A 47 g toy quadcopter needs this propeller on the two rotors that turn clockwise seen from above, 400,000 a year, each lifting 0.115 N in hover and 0.2 N at 30,000 rpm from a motor that gives 1 mN m. It goes on a plain steel shaft, 1.0 mm in diameter, that ends 4.35 above the flat top of the motor's pod, and the customer must be able to pull it off and press on a spare by hand. The nearest other rotor is 76.6 mm away in flight; when the arms are folded, the blades can lie over a neighbouring pod of the same height, whose shaft is then 11.8 mm away and carries a propeller at this one's level; knocks are common, and the maker moulds no wall thinner than 0.7 mm.

Blades that meet furniture should bend and spring back, so the propeller is moulded in polypropylene. It is 49.2 across, which leaves about 27 to the next rotor's tips.

The blade angle falls from 24° at the root to 8.5° at the tip, because the tip moves faster through the air. The chord is widest, 7.8, at two thirds of the radius. Most of the blade is 0.8 thick, close to the maker's limit of 0.7, and only its edges taper below that. A thinner blade would be better in the air, but this shop can't mould it.

The bore is 0.96 for the 1.0 shaft and 3.85 deep, with a lead-in: a plain press with nothing to unscrew, whose pull-off force is to be tested. The hub starts 0.5 above the pod, and the blades' lowest edge passes about 1.4 above its top, so it also clears the neighbouring pod when folded. It doesn't clear that pod's own propeller, which stands at the same level: the blades must be turned by hand as the arms fold, until the two propellers lie side by side. With the shafts 11.8 apart and blades at most 7.8 wide, there is room for that.

The other two rotors take the mirror image of this propeller, and without a mark nothing tells the two apart. A customer who presses on the wrong spare gets a rotor that pushes down, and the drone tips over at take-off. So each blade has a letter B on its top near the hub, 2 high and raised 0.2; on both blades, to keep the balance. The customer matches it with the old propeller, or with the one diagonally opposite, which turns the same way.

CAD program (CadQuery, mm):

```python
"""Propeller B: the mirror image of make_propeller_a, so it turns clockwise, seen from above. A letter on each blade names it.
The shaft's axis is z, which counts up from the floor under the drone; the pod's flat top is at 29.5."""

import math
import cadquery as cq

HEIGHT = 35.0
PRESS = 0.04
LEAD_IN = 0.3
POD_TOP_Z = 29.5
POD_TOP_T = 1.05
SHAFT_D = 1.0
SHAFT_OUT = 5.4
MOTOR_Z = POD_TOP_Z - POD_TOP_T
BLADE = [(1.2, 3.4, 24, 1.1), (4, 4.0, 24, 1.0), (7, 5.1, 22, 0.85), (10, 6.4, 19, 0.8), (13, 7.4, 15, 0.8), (16, 7.8, 12.5, 0.8), (19, 7.4, 10.5, 0.8),
         (21.3, 6.5, 9.5, 0.8), (23, 5.1, 9, 0.8), (24.1, 3.3, 8.5, 0.8), (24.6, 1.4, 8.5, 0.7)]
AEROFOIL = [(0, 0.25), (0.09, 0.65), (0.2, 0.92), (0.6, 1), (0.87, 0.92), (0.97, 0.5), (1, 0)]  # shares of chord and thickness, from the trailing edge
BLADE_Z, BLADE_CURVE = 32.3, 0.02
SPINNER_D, SPINNER_Z, SHOULDER_Z, CAP_D = 4.4, 30.0, 34.0, 3.0
LETTER_AT, LETTER_H, LETTER_W, LETTER_STROKE, LETTER_RISE = 5.0, 2.0, 1.3, 0.3, 0.2  # the first from the shaft


def lean(height, degrees):
    return height * math.tan(math.radians(degrees))


def camber(r, half, angle):
    """Control points of a blade's camber line at radius r, from the trailing to the leading edge."""
    slope, sag = lean(half, angle), BLADE_CURVE * half**2
    return [cq.Vector(r, -half, BLADE_Z - slope - sag), cq.Vector(r, 0, BLADE_Z + sag), cq.Vector(r, half, BLADE_Z + slope - sag)]


def make_propeller_a():
    """Turns anticlockwise, seen from above. An aerofoil: round in front, and tapered to a thin edge behind."""
    sections = []
    for r, chord, angle, thickness in BLADE:
        line = cq.Edge.makeBezier(camber(r, chord / 2, angle))
        top, bottom = [
            [line.positionAt(along) + cq.Vector(0, 0, way * share * thickness / 2) for along, share in AEROFOIL]
            for way in (1, -1)
        ]
        sections.append(cq.Wire.assembleEdges([
            cq.Edge.makeSpline(top + bottom[-2::-1]),
            cq.Edge.makeLine(bottom[0], top[0]),
        ]))
    blade = cq.Workplane(obj=cq.Solid.makeLoft(sections))

    r, cap_r = SPINNER_D / 2, CAP_D / 2
    spinner = (
        cq.Workplane("XZ")
        .polyline([(0, SPINNER_Z), (r, SPINNER_Z), (r, SHOULDER_Z - 0.2), (cap_r, SHOULDER_Z), (cap_r - 0.1, HEIGHT), (0, HEIGHT)])
        .close()
        .revolve(360, (0, 0, 0), (0, 1, 0))
        .edges("%CIRCLE")
        .edges(">Z or >>Z[-3]")
        .fillet(0.3)
    )
    bore_r, end_z = (SHAFT_D - PRESS) / 2, MOTOR_Z + SHAFT_OUT  # pressed on the plain shaft, so that it pulls off for a spare
    bore = (
        cq.Workplane("XZ")
        .polyline([(0, SPINNER_Z), (bore_r + LEAD_IN, SPINNER_Z), (bore_r, SPINNER_Z + LEAD_IN), (bore_r, end_z), (0, end_z)])
        .close()
        .revolve(360, (0, 0, 0), (0, 1, 0))
    )
    return spinner.union(blade).union(blade.rotate((0, 0, 0), (0, 0, 1), 180)).cut(bore)


def letter_b():
    """Upright along y, with its two bows toward +x."""
    bow = (LETTER_H + LETTER_STROKE) / 4
    y = LETTER_H / 2 - bow
    letter = cq.Sketch()
    for inset, mode in ((0, "a"), (LETTER_STROKE, "s")):
        r, width = bow - inset, LETTER_W - bow - inset
        letter = (
            letter.push([(0, y), (0, -y)])
            .circle(r, mode=mode)
            .push([(-width / 2, y), (-width / 2, -y)])
            .rect(width, 2 * r, mode=mode)
        )
    return letter.reset().clean()


propeller = make_propeller_a().mirror("XZ")

# one on each blade, for the balance; added after the mirroring, so that they read right
letter = cq.Workplane("XY", origin=(LETTER_AT, 0, SPINNER_Z)).placeSketch(letter_b()).extrude(HEIGHT - SPINNER_Z)
letters = (
    letter.union(letter.rotate((0, 0, 0), (0, 0, 1), 180))
    .intersect(propeller.translate((0, 0, LETTER_RISE)))  # they follow the blade's top
)

result = propeller.union(letters)
```
